A floating cable, 14 mm thick, enters the top of a pool robot and is bent and tugged there all season. Design the piece that guards it. Take the robot's flat entry pad as datum: the cable passes a 26.8 mm round hole in it and leaves at 19° from the pad's normal. Inside, a fixed fork 3.5 mm thick has its upper face 18 mm below the pad; its slot is 20 mm wide with a round end. Seen from above the pad, the cable leaves 139° anticlockwise from the way that round end points. Users draw the robot in by the cable with up to 150 N, which the fork must take, and the cable must not twist in the hole. It works in sun and water. 5,000 are needed a year.

Pull, bending and twist all have to leave the cable's jacket gently, so I injection-mould TPE over the cable, where it fuses to the jacket. Over the 28 mm shank the bond area is 3.14 x 14 x 28 = 1,230 mm², so 150 N shears it at 0.12 MPa.

The shank is 26.4 mm across and drops through the hole until a 32 mm flange rests on the pad. A 3.5 mm groove takes the fork. Its neck has flats 20 mm apart, so the cable cannot turn. The shoulder below the groove offers about 150 mm², which gives 1 MPa. Two more grooves core the thick shank.

Outside, a 48 mm tail leans at 19°, so the cable starts out in its natural direction. Six pairs of slits, each 2.8 mm wide, cross at right angles in turn, so the tail bends both ways. It tapers from 24 to 22 mm.

CAD program (build123d, mm):

```python
"""Strain relief."""

import math
from build123d import *

CABLE_D = 14
CABLE_PAD = 256
CABLE_LEAN = 19
CABLE_HEADING = 139
CLAMP_Z = 238
CLAMP_T = 3.5
SHANK_D = 26.4
NECK_D = 20


def slope(degrees):
    return math.tan(math.radians(degrees))


def rect(u0, u1, v0, v1, r=0):
    return [(u0, v0, r), (u1, v0, r), (u1, v1, r), (u0, v1, r)]


def centred(u, v, r=0):
    return rect(-u, u, -v, v, r)


def outline(corners, inset=0):
    """A closed outline through corners (u, v, radius), moved inward by inset."""
    spots = [Vector(c[0], c[1]) for c in corners]
    hand = math.copysign(1, sum(a.cross(b).Z for a, b in zip(spots, spots[1:] + spots[:1])))
    bends = []
    for k, corner in enumerate(corners):
        a, b = (spots[k] - spots[k - 1]).normalized(), (spots[(k + 1) % len(spots)] - spots[k]).normalized()
        turn = hand * math.atan2(a.cross(b).Z, a.dot(b))
        spot = spots[k] + Vector(-a.Y - b.Y, a.X + b.X) * (hand * inset / (1 + a.dot(b)))
        r = max(corner[2] - inset * math.copysign(1, turn), 0.3) if len(corner) > 2 and corner[2] else 0
        run = r * math.tan(abs(turn) / 2)
        bends.append((spot - a * run, spot + (b - a).normalized() * (r / math.cos(turn / 2) - r) if r else None, spot + b * run))
    edges = []
    for bend, following in zip(bends, bends[1:] + bends[:1]):
        if bend[1] is not None:
            edges.append(Edge.make_three_point_arc(*bend))
        edges.append(Edge.make_line(bend[2], following[0]))
    return Wire(edges)


def at_depth(wire, depth, plane=Plane.XY):
    return wire.moved(plane.location * Pos(0, 0, depth))


def prism(corners, start, end, draft=0, plane=Plane.XY, inset=0):
    """An outline extruded from depth start to end; with draft it narrows toward end."""
    first = at_depth(outline(corners, inset), start, plane)
    if not draft:
        return Solid.extrude(Face(first), plane.z_dir * (end - start))
    return Solid.make_loft([first, at_depth(outline(corners, inset + abs(end - start) * slope(draft)), end, plane)], ruled=True)


def peg(at, d, start, end, draft=0, plane=Plane.XY):
    """A round boss or core pin, d across at start."""
    foot = Plane(plane.from_local_coords((*at, start)), x_dir=plane.x_dir, z_dir=plane.z_dir * math.copysign(1, end - start))
    if not draft:
        return Solid.make_cylinder(d / 2, abs(end - start), foot)
    return Solid.make_cone(d / 2, d / 2 - abs(end - start) * slope(draft), abs(end - start), foot)


def turned(profile):
    """A profile of (r, z, radius) revolved about Z."""
    return Solid.revolve(Face(at_depth(outline(profile), 0, Plane.XZ)), 360, Axis.Z)


def slab(x0, x1, y0, y1, z0, z1):
    return prism(rect(x0, x1, y0, y1), z0, z1)


def join(*solids):
    add(list(solids))


def cut(*solids):
    add(list(solids), mode=Mode.SUBTRACT)


RELIEF_LENGTH, RELIEF_TAIL = 48, 28
NECK = [(-20, -NECK_D / 2, 0), (NECK_D / 2, -NECK_D / 2, NECK_D / 2 - 0.1), (NECK_D / 2, NECK_D / 2, NECK_D / 2 - 0.1), (-20, NECK_D / 2, 0)]


def relief_axis():
    """The leaning part of the strain relief, which leans toward its own +X."""
    return Plane(origin=(0, 0, 2), x_dir=(math.cos(math.radians(CABLE_LEAN)), 0, -math.sin(math.radians(CABLE_LEAN))), z_dir=(math.sin(math.radians(CABLE_LEAN)), 0, math.cos(math.radians(CABLE_LEAN))))


def cable_end(over=0):
    """The cable's jacket within the strain relief, running on by over at each end."""
    return peg((0, 0), CABLE_D, -RELIEF_TAIL - over, 3).fuse(peg((0, 0), CABLE_D, -1, RELIEF_LENGTH + over, 0, relief_axis()))


lean, groove, r = relief_axis(), (CLAMP_Z - CABLE_PAD, CLAMP_Z - CABLE_PAD - CLAMP_T), SHANK_D / 2
with BuildPart() as relief:
    join(turned([(0, -RELIEF_TAIL), (r - 2, -RELIEF_TAIL), (r, 2 - RELIEF_TAIL), (r, 0), (16, 0), (16, 3.5, 1.5), (0, 3.5)]), peg((0, 0), 24, 0, RELIEF_LENGTH, 1.2, lean).cut(slab(-20, 20, -20, 20, -10, 1)))
    cut(cable_end())
    # the clamp's groove, and two that core the shank
    cut(prism(centred(15, 15), *groove).cut(prism(NECK, *groove)).rotate(Axis.Z, -CABLE_HEADING))
    cut(*[turned(rect(CABLE_D / 2 + 2, 15, z - 5, z)) for z in (-3, -10.5)])
    for k in range(6):
        gaps = [rect(2.2, 15, -15, 15), rect(-15, -2.2, -15, 15)] if k % 2 else [rect(-15, 15, 2.2, 15), rect(-15, 15, -15, -2.2)]
        cut(*[prism(gap, 8 + 5.4 * k, 10.8 + 5.4 * k, plane=lean) for gap in gaps])

result = relief.part
```
